- Purpose: carries the front of an armrest on a child's folding deck chair, rocking as the chair is adjusted.
- Datum: the lower pivot axis, x up the post.
- Lower pivot: M6 bolt from inside. On the outer side sit an 18 × 1.6 mm washer, a 6 mm lock nut and 2.3 mm of bolt end.
- Upper pivot at x = 147: M6 screw from inside into the armrest. Its 12 mm flanged head and wave washer are 3.8 mm high together and must lie below the inner face.
- The post works in a 25.1 mm space between a back rail and the armrest's inner edge. Keep 1 to 2 mm free on each side.
- The post may reach at most 15 mm beyond the upper pivot, or it stands up beside the forearm.
- Load from the armrest: 246 N down, 25.6 mm outside the post's outer face.
- Rain and sun; 4,000 a year.

A 22 mm pine slat, 48 mm wide, leaves 3.1 mm of the 25.1 mm space to share between its two sides. The lower recess is 9 mm deep and 19 mm across. It hides washer and nut; the bolt end stands 0.9 mm proud, within the free gap. That leaves 13 mm of wood on the bolt: 246 N / (13 × 6 mm) = 3.2 MPa.

The load's offset matters more. It gives 246 N × 25.6 mm = 6.3 N·m at the upper screw. The head recess there is therefore only 4.5 mm deep, just enough to sink the head, and 17.5 mm of wood is left to hold the screw square.

The top ends 11 mm past that screw to stay clear of the forearm. The price is short grain above the hole, so the wood must be straight-grained and the joint tested. Outline and holes are routed from short lengths.

The part in CadQuery (millimetres):

```python
"""Arm post."""

from math import sqrt
import cadquery as cq

WIDTH = 48
THICK = 22
EDGE_R = 2
END_R = 120  # convex ends
POST_SPAN = (-35, 158)
POST_SCREW = 147
BOLT_HOLE = 6.2
RECESS_D = 19
MAIN_NUT_RECESS = 9
SCREW_RECESS_D, SCREW_RECESS = 13, 4.5  # the back rail folds over the heads, depth
CROWN = END_R - sqrt(END_R**2 - (WIDTH / 2) ** 2)


def outline(span):
    """A slat's face: along x, with convex ends."""
    start, end = span[0] + CROWN, span[1] - CROWN
    return (
        cq.Workplane("XY")
        .moveTo(start, -WIDTH / 2)
        .lineTo(end, -WIDTH / 2)
        .threePointArc((span[1], 0), (end, WIDTH / 2))
        .lineTo(start, WIDTH / 2)
        .threePointArc((span[0], 0), (start, -WIDTH / 2))
        .close()
    )


def slat(span):
    """Its outer face lies on z = 0."""
    return outline(span).extrude(THICK).edges("|X").fillet(EDGE_R)


post = (
    slat(POST_SPAN)
    .faces("<Z")
    .workplane(origin=(0, 0, 0))
    .cboreHole(BOLT_HOLE, RECESS_D, MAIN_NUT_RECESS)
    .faces(">Z")
    .workplane(origin=(POST_SCREW, 0, THICK))
    .cboreHole(BOLT_HOLE, SCREW_RECESS_D, SCREW_RECESS)
)

result = post
```
